This rear half of a toy's upper arm meets the front half at y = 0; from the elbow's axis at the lower rim, x outward and z up, the front's 4.2 mm screw posts reach y = 1 at (-11, 12.3) and (-1.8, 34.7), and its 3.4 peg at (-8.4, 20.5), carrying a cap by a 1.6 mm fin, reaches y = 4.5. The cap fills everything outside a line through (5.2, 36), (3.4, 20.6), (2, 12) and (10.5, 2.3). The shoulder's axis passes (-11.9, 26.3), sloping 32° down outward; from there inward come a 1.9 torso wall with a 14.3 hole, a notched ring from 4.2 to 7.2 with a 14 mm bore flatted to 12, and a clamp of 12.1 bore up to 12.8, while below turns a forearm journal of 14, with a 16.4 flange at z = 2.5 to 4, a 90° lug on its inner side that reaches 11.1 from the axis and turns 45° each way, and a 13 x 1.5 O-ring at z = 5.2; each joint takes 0.34 N m, 200,000 yearly.

Shoulder and elbow axes both lie in the seam, so each half shell can carry half of both bearings and still leave a simple mould. It is ABS with 1.6 mm walls.

At the shoulder the shell grows into half a hollow journal, 14 mm across. A 19 mm flange lies behind the torso's wall, a flat drives the notched ring, and an 11.6 mm stub runs on into the clamp.

At the elbow a pad squeezes the O-ring by 0.28 mm, which gives the friction that holds a pose. A block beside it stops the forearm's lug. The twist test puts about 0.34/0.0098 = 35 N on that block, so it is rooted in both wall and floor.

A socket receives the peg, with a web to the shoulder's face, and a post steadies the cap's fin. Screw wells reach the front's posts.

The part in build123d (millimetres):

```python
"""Left upper arm rear."""

import math
from build123d import *

LEFT = 1
FRONT, REAR = -1, 1
X, Y, Z = Vector(1, 0, 0), Vector(0, 1, 0), Vector(0, 0, 1)
wall = 1.6
pin_draft = 0.6
inside_r = wall / 2
line_width = 0.6
small_screw = dict(d=2, head=3.8, pilot=1.6, deep=10.4, clear=2.3, boss=4.2, well=4.3, tube=6.6, floor=1.4)
boss_socket = 1
journal_d, journal_bore, journal_flats, shoulder_flange_d = 14, 9, 12, 19
shoulder_wall = 1.9
detent_u = 4.2
detent_width = 3
stub_r, stub_end = 5.8, 13.2  # the journal runs on past its ring, under a clamp that holds the arm in place while the torso is open
elbow_out = 24
elbow_down = 16
elbow_bend = 32
egg_r, egg_height, egg_z, pauldron_r = 17.5, 21.6, 17.6, 18.8
cap_edge = [(6.2, 44), (5.2, 36), (3.6, 28), (3.4, 20.6), (1.8, 18.6), (2, 12), (4.6, 10.2), (7.6, 7.8), (9.1, 4.2), (10.5, 2.3), (24, 2.3), (24, 44)]
cap_peg, cap_peg_d, cap_peg_tip, cap_post_x = (-8.4, 20.5), 3.4, 4.5, -2.2  # the peg runs through the cap's fin into a socket
upper_arm_screws = [(-11, 0, 12.3), (-1.8, 0, 34.7)]
upper_arm_rivets = [(4.6, 4.4), (-7, 4.6)]
elbow_flange_r = 8.2
elbow_flange_z = (2.5, 4)
elbow_top = 7.2
o_ring_bore, o_ring_cord, o_ring_z, o_ring_squeeze = 13, 1.5, 5.2, 0.28
VIEWS = {"x": (Plane.YZ, 1), "y": (Plane.XZ, -1), "z": (Plane.XY, 1)}


def tan(angle):
    return math.tan(math.radians(angle))


def polar(r, angle):
    return r * math.cos(math.radians(angle)), r * math.sin(math.radians(angle))


def box_outline(x0, x1, y0, y1):
    return [(x0, y0), (x1, y0), (x1, y1), (x0, y1)]


def shifted(points, by, closed=True):
    """A line of points moved sideways, to the right of its way, with mitred corners."""
    spots, moved = [Vector(*p) for p in points], []
    for k, spot in enumerate(spots):
        before = spot - spots[k - 1] if closed or k else spots[1] - spot
        after = spots[(k + 1) % len(spots)] - spot if closed or k < len(spots) - 1 else before
        a, b = before.normalized().cross(Z), after.normalized().cross(Z)
        spot += (a + b) * (by / (1 + a.dot(b)))
        moved.append((spot.X, spot.Y))
    return moved


def grown(outline, by):
    area = sum(a[0] * b[1] - a[1] * b[0] for a, b in zip(outline, outline[1:] + outline[:1]))
    return shifted(outline, math.copysign(1, area) * by)


def stroke(points, width=line_width):
    """The outline of a line of that width; here, of the web."""
    return shifted(points, width / 2, False) + shifted(points, -width / 2, False)[::-1]


def prism(axis, outline, start, end, taper=0, radius=0):
    """An outline seen along the axis, drawn from start to end; it shrinks by taper on the way."""
    plane, sign = VIEWS[axis]
    shrink = abs(end - start) * tan(taper)
    with BuildPart() as part:
        for at, inset in [(start, 0), (end, shrink)][: 2 if taper else 1]:
            with BuildSketch(plane.offset(sign * at)) as sketch:
                Polygon(*grown(outline, -inset), align=None)
                if radius:
                    fillet(sketch.vertices(), radius)
        if taper:
            loft(ruled=True)
        else:
            extrude(amount=end - start, dir=plane.z_dir * sign)
    return part.part.solid()


def block(x0, x1, y0, y1, z0, z1):
    return Solid.make_box(abs(x1 - x0), abs(y1 - y0), abs(z1 - z0), Plane((min(x0, x1), min(y0, y1), min(z0, z1))))


def pin(at, way, d, length, widen=0):
    """A round pin, d across at its start, that widens by an angle."""
    plane = Plane(at, z_dir=way)
    if widen:
        return Solid.make_cone(d / 2, d / 2 + length * tan(widen), length, plane)
    return Solid.make_cylinder(d / 2, length, plane)


def turned(profile, corners=(), radius=inside_r):
    """A profile of (radius, z) turned about z; those of its points that are listed as corners are rounded."""
    with BuildPart() as part:
        with BuildSketch(Plane.XZ) as sketch:
            Polygon(*profile, align=None)
            if corners:
                fillet([sketch.vertices().sort_by_distance(corner)[0] for corner in corners], radius)
        revolve()
    return part.part.solid()


def joined(first, *others):
    return Compound(first.fuse(*others).solids())


def less(first, *others):
    return Compound(first.cut(*others).solids())


def common(first, second):
    return Compound([solid for found in first.intersect(second) for solid in found.solids()])


def beyond(y, side):
    """All that lies behind (REAR) or before (FRONT) a seam."""
    return block(-120, 120, y, y + side * 90, -90, 200)


def posts(places, screw, length=45):
    """Screw bosses of a front shell; their tips enter the sockets of the rear one."""
    return [pin((x, y + boss_socket, z), -Y, screw["boss"], length, pin_draft) for x, y, z in places]


def deep_pilot(at, way, screw):
    """The hole for a tapping screw. The bosses are so short that it cores them down to the wall, and the other shell's well reaches in to them."""
    return pin(at, way, screw["pilot"] + 0.05, screw["deep"], -pin_draft)


def pilots(places, screw):
    return [deep_pilot((x, y + boss_socket, z), -Y, screw) for x, y, z in places]


def wells(places, screw, length=60):
    return [pin(at, Y, screw["tube"], length, pin_draft) for at in places]


def well_hole(at, way, screw, length=60):
    """Socket, clearance hole and well for a screw, from the boss outward."""
    floor = boss_socket + screw["floor"]
    socket, clear, well = screw["boss"] / 2 + 0.15, screw["clear"] / 2, screw["well"] / 2
    profile = [(0, -1), (socket, -1), (socket, boss_socket), (clear, boss_socket), (clear, floor), (well, floor), (well + length * tan(pin_draft), floor + length), (0, floor + length)]
    return Plane(at, z_dir=way).location * turned(profile)


def well_holes(places, screw):
    return [well_hole(at, Y, screw) for at in places]


elbow = Pos(elbow_out, 0, -elbow_down) * Rot(0, -elbow_bend, 0)  # the left arm's frame, seen from its shoulder
pivot = elbow.inverse()


def about_pivot(shape):
    """A shape about z, set on the shoulder's axis."""
    return pivot * Rot(0, 90, 0) * Rot(0, 0, 20) * shape


def egg(inset=0):
    """The upper arm's rounded body; its floor is slightly conical, for draft."""
    with BuildPart() as part:
        with BuildSketch(Plane.XZ):
            with Locations((0, egg_z)):
                Ellipse(egg_r - inset, egg_height - inset)
            Polygon((0, inset), (20, inset + 0.7), (20, 50), (0, 50), align=None, mode=Mode.INTERSECT)
        revolve()
    return part.part.solid()


def upper_arm_body(inset=0):
    face = 0.3 + inset
    pauldron = about_pivot(Solid.make_sphere(pauldron_r - inset, Plane((0, 0, 1.5))))
    return less(joined(egg(inset), pauldron), about_pivot(turned([(0, face), (30, face + 1.1), (30, -30), (0, -30)])))


def shoulder_journal():
    """Journal, flange and the flatted end that carries the detent ring."""
    r, flange, inner, end = journal_d / 2, shoulder_flange_d / 2, -shoulder_wall - 0.3, -detent_u - detent_width - 0.3
    profile = [(0, 1), (r, 1), (r, inner), (flange, inner - 0.1), (flange, 0.35 - detent_u), (r, 0.25 - detent_u), (r, end + 0.4), (r - 0.4, end), (stub_r, end - 0.05), (stub_r, 0.4 - stub_end), (stub_r - 0.3, -stub_end), (0, -stub_end - 0.1)]
    flats = [pivot * block(end - 1, 0.2 - detent_u, side * journal_flats / 2, side * 9, -9, 9) for side in (FRONT, REAR)]
    return less(about_pivot(turned(profile)), *flats)


def upper_arm_bores(grow=0):
    return [pivot * pin((-stub_end - 1, 0, 0), X, journal_bore + 2 * grow, stub_end + 3.5), pin((0, 0, -1), Z, journal_d + 0.3 + 2 * grow, 3.6)]


def handed(places, side):
    """Places on the left arm, mirrored for the right one."""
    return [(side * x, *rest) for x, *rest in places]


def outward(side):
    """Turns the left arm's body, which is the same in front and behind, into the right one's."""
    return Rot(0, 0, 90 - 90 * side)


side = LEFT
half = REAR

seat, screws = o_ring_bore / 2 + o_ring_cord - o_ring_squeeze, handed(upper_arm_screws, side)
room = outward(side) * upper_arm_body(wall)
with BuildPart() as shell:
    add(outward(side) * upper_arm_body())
    add(outward(side) * shoulder_journal())
    if half == FRONT:
        add(common(egg(-0.5), Compound([pin((x, -5, z), -Y, 2.8, 15) for x, z in handed(upper_arm_rivets, side)])))
    # Inside: a pad that squeezes the elbow's O-ring, the stop for its lug, and bosses
    low, high = elbow_flange_z[1] + 0.3, elbow_top + 0.1
    pad = less(prism("y", box_outline(-5.6, 5.6, low, high), half * 4, half * 20, -pin_draft), turned([(0, 3), (seat, 3), (seat, o_ring_z + 0.9), (seat - 0.7, o_ring_z + 1), (seat - 0.7, 9), (0, 9)]))
    inside = [pad, less(block(0, 3 * side, half * 4, half * 20, 1, low + 0.3), pin((0, 0, 0), Z, 2 * elbow_flange_r + 0.6, 6))]
    if side == LEFT:  # a post on each half pinches the cap's fin
        inside.append(pin((cap_post_x, half * 0.95, cap_peg[1]), Y * half, 3, 20, pin_draft))
    # A web ties the cap's peg, and its socket, to the shoulder's face
    peg_x, peg_z = side * cap_peg[0], cap_peg[1]
    to_x, to_z = polar(9, 180 - elbow_bend)
    inside.append(prism("y", stroke([(peg_x, peg_z), (peg_x + side * to_x, peg_z + to_z)], 1.1), half * (journal_bore / 2 + 0.3), half * 22, -pin_draft))
    if half == FRONT:
        peg = common(pin((peg_x, cap_peg_tip, peg_z), -Y, cap_peg_d - 0.06, 24, 0.5), pin((peg_x, cap_peg_tip, peg_z), -Y, cap_peg_d - 1.4, 24, 30))
        tips = posts(screws, small_screw, 20) + [peg]
        add([less(room, *inside, *tips), less(beyond(0, REAR), *tips)], mode=Mode.SUBTRACT)
        add(pilots(screws, small_screw), mode=Mode.SUBTRACT)
    else:
        inside = less(joined(*inside, pin((peg_x, 1.1, peg_z), Y, cap_peg_d + 2.4, 20, pin_draft)), pin((peg_x, 1.1, peg_z), Y, cap_peg_d + 0.2, 20, -0.5))
        add([less(room, inside, *wells(screws, small_screw, 20)), beyond(0, FRONT)], mode=Mode.SUBTRACT)
        add(well_holes(screws, small_screw), mode=Mode.SUBTRACT)
    opening = prism("y", handed(cap_edge, side), -2 * half, 25 * half, -pin_draft)
    add([opening, *(outward(side) * bore for bore in upper_arm_bores())], mode=Mode.SUBTRACT)

result = shell.part
```
